The output arm of a model servo turns the shaft's motion into the pull of a pushrod. Users take it off and put it back in other positions. Heights are from the foot of the shaft's spline.

- Spline: 25 teeth, 5.9 mm over the tips and 5.4 at the roots, 3.1 long. It should go on by thumb, without play.
- Screw: 2.6 x 8 mm into the shaft's end, head 5.4 across and 1.6 high.
- Servo case: its top is 0.4 below the spline's foot.
- Pushrods: 1.5 mm ends, at 7.5 mm from the axis, with other points nearby for trimming the linkage.
- Load: 68 N sideways at 7.5 mm, in either direction; knocks in a crash.
- Nothing above 6.5 mm; radius 12 mm at most.
- 60,000 a year.

Users want a pushrod on any side, so I make a round disc of 21 mm in place of a single arm. Four rows of three holes give points at 7.5 and 8.3 mm from the axis. All twelve holes are 1.6 mm, which gives the pushrod ends 0.1 mm of play to turn in. Holes of 1.5 mm, just the size of the ends, would leave none, and one moulded slightly small wouldn't take the rod. The outer holes keep about 1.4 mm of plastic to the rim.

The disc is 2 mm thick: 68 N on a 1.5 mm pin presses with 68 / (1.5 x 2) = 23 MPa. Plain PA6 stands that and is tough in a knock. Moulding forms spline and holes in one shot.

The socket is 0.02 mm tight on the spline and has a lead-in, so it goes on by thumb. A hub 9 mm across leaves about 1.5 mm of wall round it.

The screw clamps a floor 0.9 mm thick. A raised ring surrounds its head and ends level with it, at 5.6 mm. Eight ribs brace the ring across a shallow trough.

The part in build123d (millimetres):

```python
"""Horn."""

import math
from build123d import *

DRAFT = 0.5
INSIDE_R = 0.3
EDGE_R = 0.2
SPLINE_TEETH, SPLINE_D, SPLINE_ROOT_D, SPLINE_L, SPLINE_GRIP = 25, 5.9, 5.4, 3.1, 0.02  # Futaba 25T output spline; the horn is a thumb fit on it
HORN_D = 21
HORN_T = 2
HORN_HUB_D, HORN_FLOOR = 9, 0.9
LINK_HOLE_D, LINK_ROW_R, LINK_PITCH = 1.6, 7.5, 3.5  # the pushrods' 1.5 mm ends turn in the holes
TROUGH_D, TROUGH_DEPTH, RING_D, RING_BORE, RING_H, HORN_RIBS, HORN_RIB_W = 9.2, 0.7, 7.1, 5.9, 0.5, 8, 0.6
HORN_CLEAR_D = 2.8
UP = (Align.CENTER, Align.CENTER, Align.MIN)


def lean(height, angle=DRAFT):
    """How far a face at that angle moves sideways over a height."""
    return height * math.tan(math.radians(angle))


def polar(r, angle):
    return r * math.cos(math.radians(angle)), r * math.sin(math.radians(angle))


def circles_at(builder, z):
    """The whole circles at a height, smallest first."""
    return builder.edges().filter_by(GeomType.CIRCLE).filter_by(lambda edge: edge.is_closed and abs(edge.center().Z - z) < 1e-4).sort_by(SortBy.RADIUS)


def spline_points(grip=0):
    step = 360 / SPLINE_TEETH
    tooth = [(SPLINE_ROOT_D, -0.4), (SPLINE_D, -0.1), (SPLINE_D, 0.1), (SPLINE_ROOT_D, 0.4)]
    return [polar((d - grip) / 2, 90 + (k + share) * step) for k in range(SPLINE_TEETH) for d, share in tooth]


top = SPLINE_L + HORN_T
with BuildPart() as horn:
    with BuildSketch(Plane.XZ):
        Polygon((0, 0), (HORN_HUB_D / 2 - 0.1, 0), (HORN_HUB_D / 2, SPLINE_L), (HORN_D / 2, SPLINE_L), (HORN_D / 2 - lean(HORN_T, 1), top), (TROUGH_D / 2, top),
                (TROUGH_D / 2 - 0.05, top - TROUGH_DEPTH), (RING_D / 2 + 0.05, top - TROUGH_DEPTH), (RING_D / 2, top + RING_H), (0, top + RING_H), align=None)
    revolve(axis=Axis.Z)
    fillet(circles_at(horn, top)[-1], EDGE_R)
    fillet(circles_at(horn, SPLINE_L)[0], 2 * INSIDE_R)
    # Ribs from the ring down to the disc
    for k in range(HORN_RIBS):
        with BuildSketch(Plane.XZ.rotated((0, 0, k * 360 / HORN_RIBS))):
            Polygon((RING_D / 2 - 0.1, top - TROUGH_DEPTH), (TROUGH_D / 2 + 0.05, top - TROUGH_DEPTH), (TROUGH_D / 2 + 0.05, top - 0.02), (RING_D / 2 - 0.1, top + RING_H - 0.02), align=None)
        extrude(amount=HORN_RIB_W / 2, both=True)
    # Four rows of three holes for the pushrods
    with PolarLocations(LINK_ROW_R, 4), GridLocations(0, LINK_PITCH, 1, 3):
        Cylinder(LINK_HOLE_D / 2, top, align=UP, mode=Mode.SUBTRACT)
    with Locations((0, 0, SPLINE_L + HORN_FLOOR)):
        Cylinder(RING_BORE / 2, HORN_T, align=UP, mode=Mode.SUBTRACT)
    Cylinder(HORN_CLEAR_D / 2, top, align=UP, mode=Mode.SUBTRACT)
    # Socket for the Futaba 25T spline
    with BuildSketch():
        Polygon(*spline_points(SPLINE_GRIP), align=None)
    extrude(amount=SPLINE_L, mode=Mode.SUBTRACT)
    Cone(SPLINE_D / 2 + 0.15, SPLINE_ROOT_D / 2 - 0.05, 0.45, align=UP, mode=Mode.SUBTRACT)

result = horn.part
```
